The cover of a sealed oil tank bolts down on a rim, and this is the piece along a short end. Measure from the middle of the end wall's outer face, at the rim's top.

The wall is of 1 mm sheet, 428 mm wide, and ends 35.6 mm below the top. Corner posts end at 50.8 mm below. The long sides' rims are angles 6.35 mm thick and 34.9 mm wide, with the backs of their legs at ±217 mm; they end level with the end wall's outer face, so the corners are yours.

Seven M10 cover bolts stand 20 mm out, at 0, ±79, ±158 and ±237 mm. The gasket covers the first 28 mm. A stop strip, 4.5 mm wide, begins at 29.5 mm.

In a fault, 0.32 bar lifts the cover over 434 x 1136 mm, shared by 40 bolts. Outdoors for 25 years; 800 a year.

The rim needs a flat face for gasket and bolts, and a leg to weld to wall and posts. Rolled angle gives both, so I saw it from S235 angle, 50.8 x 34.9 x 6.35, with the longer leg down. The wall then laps 15 mm behind the leg, and the stop strip still fits on the flange with 0.9 mm to spare.

The flange is 503.9 mm long. It fills both corners out to the long rims' edges and carries the outermost bolts. The leg is cut back to 446.7 mm, level with the outside of the long rims' legs, and its outer corners are rounded to 6 mm.

Oil pressure puts 0.032 x 434 x 1136 / 40 = 394 N on a bolt, 13.65 mm from the leg. Over a pitch of 79 mm that bends the flange with 394 x 13.65 / (79 x 6.35² / 6) = 10 MPa; tightening comes on top. The bolt holes are 11 mm, drilled in a jig so that they match the cover.

The model, in FreeCAD:

```python
"""Short rim."""

import FreeCAD as App
import Part
from FreeCAD import Vector

CLEAR = {6: 6.6, 8: 9, 10: 11, 12: 13.5, 16: 17.5, 20: 21}
WALL_X = 217
RIM_W, RIM_H, RIM_T, RIM_CORNER_R = 34.925, 50.8, 6.35, 6
BOLT_IN = 20
BOLT_X = WALL_X + BOLT_IN
END_BOLTS = [BOLT_X / 3 * k for k in range(-3, 4)]

half = WALL_X + RIM_W
flange = Part.makeBox(2 * half, RIM_W, RIM_T, Vector(-half, 0, -RIM_T))

# the leg is coped where the long rim meets it
leg_half = WALL_X + RIM_T
leg = Part.makeBox(2 * leg_half, RIM_T, RIM_H - RIM_T, Vector(-leg_half, 0, -RIM_H))
corners = [
    e for e in leg.Edges
    if abs(e.CenterOfMass.y - RIM_T) < 0.01 and abs(abs(e.CenterOfMass.x) - leg_half) < 0.01
]
leg = leg.makeFillet(RIM_CORNER_R, corners)

holes = [
    Part.makeCylinder(CLEAR[10] / 2, RIM_T + 2, Vector(x, BOLT_IN, -RIM_T - 1))
    for x in END_BOLTS
]

result = flange.fuse(leg).removeSplitter().cut(holes)
Part.show(result)
```
